Design the housing in which a robot's steered front wheel turns. Heights are from the underside of the 6 mm steel deck that carries it.
- Bearings: two 32005 taper rollers (25 x 47 x 15), outer faces at -33 and +35. The cups sit in this part.
- Deck: a 62.4 mm hole, with four M6 threads on an 80 mm circle around it.
- Below: a rubber lip seal, 56 to 59 mm across at its lip, rubs on the lower end face, at -31. The steering plate turns at -37.
- Above: a push-in cap closes the 47 mm bore; its bead lies on the upper end face, at +37.
- Grease must reach both bearings from above the deck.
- Loads: 1,500 N upward from the wheel, and 650 N sideways at the floor, 265 mm below the deck. The wheel swings 60° each way.
- Volume: 250 a year.

Both bearing seats must lie in line, so they belong in one turned piece. Free-cutting steel 11SMnPb30 turns quickly and is strong enough here. The part is zinc-plated except on the seats.

The sideways force acts about 293 mm below the upper bearing, and the bearings' middles are 53 mm apart. The lower one therefore sees roughly 650 × 293 / 53 = 3.6 kN, which a 32005 carries easily.

A 100 mm flange, 8 mm thick, lies against the deck's underside. The wheel's load pushes it upward onto the deck, so the four M6 screws only resist tilting. The body is 62 mm across and passes through the deck, 68 mm long in all.

Each cup seats against a shoulder with a 41 mm bore, and the space between them holds grease. A threaded cross hole enters it 14 mm above the deck's underside, clear of the deck, for a nipple. The end faces are flat and smooth for the seal's lip and the cap.

The model, in build123d:

```python
"""Steering head. z = 0 lies on the floor, 265 below the deck's underside."""

import math
from itertools import pairwise
from build123d import *

CLEAR = {3: 3.4, 4: 4.5, 5: 5.5, 6: 6.6, 8: 9, 10: 11, 12: 13.5}  # clearance holes
LEAD_IN = 0.5
PRESS = 0.02
DECK_Z = 265
TAPER = (25, 47, 15, 11.5)  # taper roller bearing 32005: bore, outside, width, cup
HEAD_D, HEAD_FLANGE, HEAD_Z, HEAD_BOLT_R = 62, (100, 8), (232, 300), 40
NIPPLE_Z = 279  # greases both bearings from above the deck
X = Vector(1, 0, 0)
Z = Vector(0, 0, 1)
CUT = Mode.SUBTRACT
STANDING = (Align.CENTER, Align.CENTER, Align.MIN)


def polar(r, angle):
    return r * math.cos(math.radians(angle)), r * math.sin(math.radians(angle))


def ring_of(r, count=4, start=45, about=(0, 0)):
    return [tuple(c + v for c, v in zip(about, polar(r, start + 360 * k / count))) for k in range(count)]


def level(z):
    """Sketch plane with x, y."""
    return Plane.XY.offset(z)


def on(point, way=Z):
    """The place of a round piece whose own z points along way."""
    return Plane(Vector(point), z_dir=way).location


def outline(plane, corners, ease=fillet):
    """A sketch through corners (u, v) or (u, v, radius)."""
    area = sum(a[0] * b[1] - a[1] * b[0] for a, b in pairwise([*corners, corners[0]]))
    with BuildSketch(plane) as sketch:
        Polygon(*[c[:2] for c in corners][::1 if area > 0 else -1], align=None)
        for corner in corners:
            if len(corner) > 2:
                ease(sketch.vertices().sort_by_distance((*corner[:2], 0))[0], corner[2])
    return sketch.sketch


def half_section(corners):
    """Half of a turned piece: corners (diameter, z) or (diameter, z, chamfer)."""
    return outline(Plane.XZ, [(c[0] / 2, *c[1:]) for c in corners], chamfer)


def holes(plane, d, points, reach=13):
    """Holes square to the plane, reaching to both sides of it."""
    with Locations(plane), Locations(*points):
        Hole(d / 2, reach)


def rod(d, start, way, length, mode=Mode.ADD):
    with Locations(on(start, way)):
        Cylinder(d / 2, length, align=STANDING, mode=mode)


(low, high), (flange, thick), seat = HEAD_Z, HEAD_FLANGE, TAPER[1] - PRESS
with BuildPart() as head:
    revolve(half_section([(seat, low + 2, LEAD_IN), (HEAD_D, low + 2, 1), (HEAD_D, DECK_Z - thick), (flange, DECK_Z - thick, LEAD_IN), (flange, DECK_Z, LEAD_IN), (HEAD_D, DECK_Z),
                          (HEAD_D, high + 2, 1), (seat, high + 2, LEAD_IN), (seat, high - TAPER[2]), (41, high - TAPER[2]), (41, low + TAPER[2]), (seat, low + TAPER[2])]), Axis.Z)
    holes(level(DECK_Z), CLEAR[6], ring_of(HEAD_BOLT_R), thick + 1)
    rod(6, (0, 0, NIPPLE_Z), -X, HEAD_D, CUT)

result = head.part
```
